Please draw the cover that protects a motor's encoder and carries its signal socket. Depths run from the mounting plate's rear face.

- The plate is 84 mm square. A collar, 73.94 across and 3 high, stands on it with a 1.5 mm O-ring round its foot. Its M3 threads, seen from behind, are at (−36.5, 27.5) and quarter turns.
- M4 screw heads, 7 mm across, stand there at (−30, 36) and quarter turns.
- The circuit board is 60 across and ends 7.3 deep. Wires loop behind it to 23.4.
- A steel dish, 61 across and 6 deep, is bonded inside the end wall, open toward the board.
- The socket points up, 18 deep. Its flange is 23.5 × 22 and seats 43 above the axis on a gasket, 17.7 across and 1 thick. Its tail is 11.6 across; its M2.5 screws are 18 × 15.6 apart. The first figure of each pair runs along the motor's axis.

Keep within 35 mm of depth. Coolant sprays on it; IP67. Yearly need: 6,000.

Plate, cup and socket pad are one casting, so the only openings to seal are the mouth and the socket. A380 suits the thin walls, and everything draws along the motor's axis.

The cup is 70.6 mm outside with 3 mm walls, and 31 mm deep overall. That leaves room for the dish at the end wall, with the wire loop reaching into it. Outer faces have 1° of draft and the hollow 1.8°.

The square plate is 7.5 mm thick and takes the four M3 screws. Its corners are scalloped round the M4 heads, so the cover comes off without disturbing them. The mouth is turned to 74 mm to fit the collar, with a rebate 1.15 mm deep that squeezes the O-ring.

On top, a pad 25 mm wide stands on a narrower neck and seats the socket 43 mm above the axis. A 0.8 mm recess holds its gasket, so that the flange clamps metal on metal. The M2.5 threads are blind. A 16 mm channel leads the wires from the cup to the socket's 12 mm hole.

The model, in build123d:

```python
"""Encoder cover.

z = 0 is the mounting plate's rear face. Z runs along the depth, and Y is up, where the socket points.
COVER_AT, END_AT and SIGNAL_AT run from the motor's front mounting face, 196 ahead of z = 0.
"""

import functools
import math
from build123d import *

STOCK = 0.5
DRAFT, CORE_DRAFT = 1, 2.5
LEAD_IN = 0.5
PITCH = {2.5: 0.45, 3: 0.5, 4: 0.7, 5: 0.8}
CLEAR = {2.5: 2.9, 3: 3.4, 4: 4.5, 5: 5.5}
CORD_ROOM = 1.9
CORD_DEPTH = 1.15
GASKET_GAP = 0.8
COVER_AT = 196
END_AT = 227
SCALLOP_R = 5
COVER_L = END_AT - COVER_AT
PLATE = 84
PLATE_T = 7.5
PLATE_R = 1
ADAPTER_SCREW = (-30, 36)
COVER_SCREW = (-36.5, 27.5)
CUP_OD, CUP_R, CUP_BLEND = 70.6, 3, 1.5
SIGNAL_PAD_W, SIGNAL_PAD_H, SIGNAL_PAD_T, SIGNAL_NECK_W, SIGNAL_ROOT_W = 25, 43, 2.7, 22.6, 27
COLLAR_D = 74
COVER_WALL = 3
COVER_RECESS = 4
CHANNEL_W, CHANNEL_H = 16, 35.8
SIGNAL_AT = 214
SIGNAL_HOLES = (18, 15.6)
SIGNAL_THREAD = 4.7
SIGNAL_HOLE = 12
SIGNAL_RECESS_D = 18.5
BOARD_D = 60
DOWN = (Align.CENTER, Align.CENTER, Align.MAX)


def pinwheel(x, y):
    return [(x, y), (-y, x), (-x, -y), (y, -x)]


def corners(length, width):
    return [(a * length / 2, b * width / 2) for a, b in ((1, 1), (-1, 1), (-1, -1), (1, -1))]


def drill_depth(d, thread):
    return thread + 2.5 * PITCH[d]


def half_section(points):
    """A sketch to revolve about Z, from (diameter, z) or (diameter, z, corner radius)."""
    with BuildSketch(Plane.XZ) as section:
        with BuildLine():
            Polyline([(p[0] / 2, p[1]) for p in points], close=True)
        make_face()
        for d, z, radius in (p for p in points if len(p) == 3):
            fillet(section.vertices().sort_by_distance((d / 2, z, 0))[0], radius)
    return section.sketch


def tapped_hole(d, thread):
    """The room of a blind metric thread that runs down from z = 0."""
    core, depth = d - PITCH[d], drill_depth(d, thread)
    with BuildPart() as hole:
        revolve(half_section([(0, 0), (d, 0), (d, -thread), (core, -thread), (core, -depth), (0, -depth - 0.18 * core)]), Axis.Z)
    return hole.part


def lean(height, draft=CORE_DRAFT):
    """What a diameter changes over a drafted height."""
    return 2 * height * math.tan(math.radians(draft))


SIGNAL_SCREWS = corners(*SIGNAL_HOLES)


def signal_pad():
    """The seat of the encoder receptacle, on a waisted neck."""
    half, neck, foot = (width / 2 + STOCK for width in (SIGNAL_PAD_W, SIGNAL_NECK_W, SIGNAL_ROOT_W))
    top, lip, root = SIGNAL_PAD_H + 2 * STOCK, SIGNAL_PAD_H - SIGNAL_PAD_T, math.sqrt((CUP_OD / 2 - 1.5) ** 2 - foot**2)
    waist = (lip + root) / 2
    with BuildPart() as pad:
        with BuildSketch(Plane.XY.offset(-STOCK)):
            with BuildLine():
                Polyline((-foot, root), (-foot, root - 5), (foot, root - 5), (foot, root))
                ThreePointArc((foot, root), (neck, waist), (half, lip))
                Polyline((half, lip), (half, top), (-half, top), (-half, lip))
                ThreePointArc((-half, lip), (-neck, waist), (-foot, root))
            make_face()
        extrude(amount=COVER_L + STOCK, taper=DRAFT)
    return pad.part


@functools.cache
def encoder_cover_casting():
    """Square plate, cup and receptacle pad in one."""
    floor, room, reach = COVER_L - COVER_WALL, CUP_OD - 2 * COVER_WALL, PLATE / 2 - SCALLOP_R
    with BuildPart() as casting:
        with BuildSketch(Plane.XY.offset(-STOCK)) as plate:
            Rectangle(PLATE, PLATE)
            with Locations(pinwheel(ADAPTER_SCREW[0] - reach / 2 + SCALLOP_R, ADAPTER_SCREW[1] + reach / 2 - SCALLOP_R)):
                RectangleRounded(reach, reach, SCALLOP_R - 0.5, mode=Mode.SUBTRACT)
            fillet([v for v in plate.vertices() if max(abs(v.X), abs(v.Y)) > PLATE / 2 - 0.01], CUP_BLEND)
        extrude(amount=PLATE_T + STOCK, taper=DRAFT)
        fillet(casting.edges().group_by(Axis.Z)[-1], PLATE_R)
        revolve(half_section([(0, PLATE_T), (CUP_OD, PLATE_T), (CUP_OD - lean(COVER_L - PLATE_T, DRAFT), COVER_L, CUP_R), (0, COVER_L)]), Axis.Z)
        fillet([e for e in casting.edges().filter_by(GeomType.CIRCLE) if abs(e.radius - CUP_OD / 2) < 0.01], CUP_BLEND)
        add(signal_pad())
        revolve(half_section([(0, -STOCK), (COLLAR_D - STOCK, -STOCK), (COLLAR_D - 2 * STOCK, COVER_RECESS - STOCK), (room, COVER_RECESS - STOCK), (room - lean(floor - COVER_RECESS, 1.8), floor, 1.5), (0, floor)]), Axis.Z, mode=Mode.SUBTRACT)
        with BuildSketch(Plane.XY.offset(-STOCK)):
            with Locations((0, CHANNEL_H - CHANNEL_W / 2)):
                RectangleRounded(CHANNEL_W, CHANNEL_W, CUP_R)
        extrude(amount=floor + STOCK - 2, taper=1.8, mode=Mode.SUBTRACT)
    return casting.part


far, rebate, centre = 2 * PLATE, COLLAR_D + 2 * CORD_ROOM, SIGNAL_AT - COVER_AT
with BuildPart() as cover:
    add(encoder_cover_casting())
    revolve(half_section([(far, 0), (rebate, 0), (rebate, CORD_DEPTH), (COLLAR_D + LEAD_IN, CORD_DEPTH), (COLLAR_D, CORD_DEPTH + LEAD_IN), (COLLAR_D, COVER_RECESS), (0, COVER_RECESS), (0, -PLATE_T), (far, -PLATE_T)]), Axis.Z, mode=Mode.SUBTRACT)
    split(bisect_by=Plane.XZ.offset(-SIGNAL_PAD_H))
    with Locations(pinwheel(*COVER_SCREW)):
        Hole(CLEAR[3] / 2)
    with Locations((0, SIGNAL_PAD_H, centre)):
        Cylinder(SIGNAL_HOLE / 2, SIGNAL_PAD_H - BOARD_D / 2 + 2, rotation=(-90, 0, 0), align=DOWN, mode=Mode.SUBTRACT)
        Cylinder(SIGNAL_RECESS_D / 2, GASKET_GAP, rotation=(-90, 0, 0), align=DOWN, mode=Mode.SUBTRACT)
    with Locations([(across, SIGNAL_PAD_H, centre + along) for along, across in SIGNAL_SCREWS]):
        add(tapped_hole(2.5, SIGNAL_THREAD), rotation=(-90, 0, 0), mode=Mode.SUBTRACT)

result = cover.part
```
